In a palm-size drone, a lithium pouch cell lies close under the circuit board. A connector on the board's underside hangs 1.35 mm above the pouch, and a hard landing could drive its edges into the foil. Protect the pouch there.

Datum: the rear edge of the pouch's top face, on the centreline, measuring forward.
- Pouch: 25 mm long, 20 mm wide.
- Connector: from 2.3 to 6.6 mm, and 3.3 mm to each side. Its leads leave rearward and loop over the pouch.
- Mounting tape on the same face starts at 8.0 mm.
- A metal socket stands 1.05 mm behind the edge, its underside 0.3 mm above the pouch's top.

The shield must insulate, and it goes on before the cell is fitted. One per drone, 200,000 a year.

Only a thin sheet fits between pouch and connector, and it must resist a corner pressed into it. PET film of 0.25 mm is tough, insulates, and leaves 1.1 mm of the gap for the leads. It is self-adhesive, so it goes onto the cell as a label does, and it is die cut.

The film is 8.6 mm long and 15 mm wide. It starts 0.7 mm behind the pouch's edge, short of the metal socket, and ends at 7.9 mm, just before the tape. So it covers the whole connector and the start of its leads, with 4.2 mm to spare on each side if the cell shifts or the film is stuck on askew. The corners are rounded to 1 mm, so that they do not peel or dig into the foil.

CAD program (FreeCAD, mm):

```python
"""Cell shield. The origin is the centre of its underside, 3.6 mm forward of the pouch's rear edge; X runs along the pouch, Z up."""

import FreeCAD as App
import Part
from FreeCAD import Vector

CELL_SHIELD = (8.6, 15, 0.25)
PAD_CORNER = 1


def pad(length, width, thickness):
    box = Part.makeBox(length, width, thickness, Vector(-length / 2, -width / 2, 0))
    corners = [
        e for e in box.Edges
        if abs(e.CenterOfMass.x) > length / 2 - 1e-4 and abs(e.CenterOfMass.y) > width / 2 - 1e-4
    ]
    return box.makeFillet(PAD_CORNER, corners)


result = pad(*CELL_SHIELD)
Part.show(result)
```
